Two parallel rails carry a camera gimbal and a flight battery under a multirotor, and 400 rails a year are needed. Measured from the front end of the whole stack, each passes through a 50 mm foam roll, grommets of 5 mm bore at 52.6, 101.1, 109.1 and 150.6 mm, and a second foam roll that ends at 203.1 mm; a washer with a 4.3 mm hole must close each end and press 1 mm into the foam. In a 5 g landing, outdoors in dry air, the first two grommets load the rail with 14 N each and the last two with 8 N each, while the foam rolls support it at their middles.

The stack is 203.1 mm long and each washer goes 1 mm into the foam, so the rail is 201.1 mm.

At 6 mm outside it stretches the 5 mm grommets and grips them. The largest bending moment is about 1,110 N mm, at the second grommet. A 6 × 1.5 mm tube has a section modulus of 19.9 mm³, which gives 56 MPa, about a fifth of the yield strength of 6061-T6. A solid rod would be only 7% stronger and a third heavier.

The 3 mm bore also suits an M4 thread, which leaves 1 mm of wall. Each end is drilled 14 mm and tapped 11 mm deep for the screw that holds the washer. The tube is sawn, faced, chamfered 0.3 mm to enter the rubber, tapped and anodised black.

The part in OpenSCAD (millimetres):

```openscad
// Rail, along z from its front end, which lies 1 mm inside the front end of the stack.
//
// The X values count from the middle of the saddle, which carries the gimbal; the hanger carries the battery.

$fn = 96;

M4 = 4;
M4_CORE = 3.3;
LEAD_IN = 0.3;
SHEET = 1.5;
SADDLE_W = 50;
RAIL_D = 6;
RAIL_WALL = 1.5;
FOAM_L = 50;
GROMMET_LIP = 1.8;
RAIL_TAP = 11;  // a screw and a wide washer in each end trap foam, saddle and hanger on the rail
RAIL_DRILL = 14;
RAIL_INSET = 1;  // the screw draws the washer this far into the foam
HANGER_X = 53;
HANGER_W = 43;
CHEEK_X = [HANGER_X - HANGER_W / 2, HANGER_X + HANGER_W / 2 - SHEET];
FOAM_X = [-SADDLE_W / 2 - GROMMET_LIP - FOAM_L, CHEEK_X[1] + SHEET + GROMMET_LIP];
RAIL_L = FOAM_X[1] + FOAM_L - FOAM_X[0] - 2 * RAIL_INSET;
eps = 0.01;

module rod() {
    hull() {
        cylinder(d = RAIL_D - 2 * LEAD_IN, h = RAIL_L);
        translate([0, 0, LEAD_IN])
            cylinder(d = RAIL_D, h = RAIL_L - 2 * LEAD_IN);
    }
}

module tapped_hole() {
    translate([0, 0, -eps]) {
        cylinder(d = M4_CORE, h = RAIL_DRILL + eps);
        cylinder(d = M4, h = RAIL_TAP + eps);
    }
}

difference() {
    rod();
    translate([0, 0, -eps])
        cylinder(r = RAIL_D / 2 - RAIL_WALL, h = RAIL_L + 2 * eps);
    tapped_hole();
    translate([0, 0, RAIL_L])
        mirror([0, 0, 1])
            tapped_hole();
}
```
